- Joins four air lines above the lid of a vacuum chamber: gauge on top, a valve on each side, feed tube below. All axes meet at one point and lie in one upright plane.
- Gauge and valves have R1/4 taper threads that enter 8 mm.
- The feed tube has a G1/4 thread 9 mm long and seats with a 15 mm shoulder. Round that shoulder an O-ring of 2 mm cord seals on this part's lower face, its middle on a 17 mm circle.
- Air passage at least 7 mm.
- Load: 30 N sideways on a valve lever, 120 mm from the upright axis.
- Rough vacuum, resin vapour.
- 3,000 pieces yearly.

Four threaded ends on two crossing axes suit a hot forging: the metal is dense and leak-tight, and little is cut away. Brass CW617N forges and taps well. The arms' flat faces lie parallel to a single parting plane, and only the ends and bores are machined, along two axes.

The piece measures 52 mm over opposite ends. Each G1/4 port is tapped 11.1 mm deep, so a taper thread can go 8 mm in and still be turned a little to stand upright. The 18.5 mm bosses leave 2.7 mm of wall outside the thread. Between ports the passage is 8 mm.

The end chamfer is only 0.2 mm. That leaves a flat face 18.1 mm across, enough for the O-ring's 17 mm circle.

The lever load bends an arm with about 30 × 110 = 3,300 N mm. Counting only a 12 mm round with an 8 mm bore, that is under 25 MPa.

The model, in build123d:

```python
"""Cross."""

from build123d import *

PIPE_D = 13.16
PIPE_CORE = 11.8
PIPE_TAPPED = 11.1
PIPE_DRILLED = 13.2
BORE = 8  # air passage
CROSS_END, BOSS_D, BOSS_FROM, BOSS_CONE, BOSS_ROOT, BOSS_CHAMFER = 26, 18.5, 12.5, 2, 11, 0.2
ARM_W, ARM_T = 14, 12


def half_section(points, plane=Plane.XZ):
    """Closed outline of (radius, place along the axis), ready to revolve."""
    with BuildSketch(plane) as sketch:
        Polygon(*points, align=None)
    return sketch.sketch.faces()


def port(mouth):
    """Inside outline of a G1/4 port, from its floor to its mouth."""
    floor, tapped = mouth - PIPE_DRILLED, mouth - PIPE_TAPPED
    return [(BORE / 2, floor), (PIPE_CORE / 2, floor), (PIPE_CORE / 2, tapped), (PIPE_D / 2, tapped), (PIPE_D / 2, mouth)]


def cross_form(boss):
    """Two crossing arms with flat faces, and the given boss outline on each of their ends."""
    with BuildPart() as form:
        with Locations(Plane.XY, Plane.YZ):
            Cylinder(ARM_W / 2, 2 * BOSS_FROM + 1)
        Box(2 * CROSS_END, ARM_T, 2 * CROSS_END, mode=Mode.INTERSECT)
        fillet(form.edges().filter_by(GeomType.ELLIPSE), 2)
        end = revolve(half_section([(0, BOSS_FROM - BOSS_CONE), (BOSS_ROOT / 2, BOSS_FROM - BOSS_CONE), *boss]), mode=Mode.PRIVATE)
        add([end.rotate(Axis.Y, angle) for angle in range(0, 360, 90)])
    return form.part


BOSS_OUTLINE = [(BOSS_D / 2, BOSS_FROM), (BOSS_D / 2, CROSS_END - BOSS_CHAMFER), (BOSS_D / 2 - BOSS_CHAMFER, CROSS_END)]

with BuildPart() as cross:
    add(cross_form([*BOSS_OUTLINE, (0, CROSS_END)]))
    passage = [*port(CROSS_END), (0, CROSS_END)]
    for plane, axis in ((Plane.XZ, Axis.Z), (Plane.ZX, Axis.X)):
        revolve(half_section([(r, -a) for r, a in passage[::-1]] + passage, plane), axis, mode=Mode.SUBTRACT)

result = cross.part
```
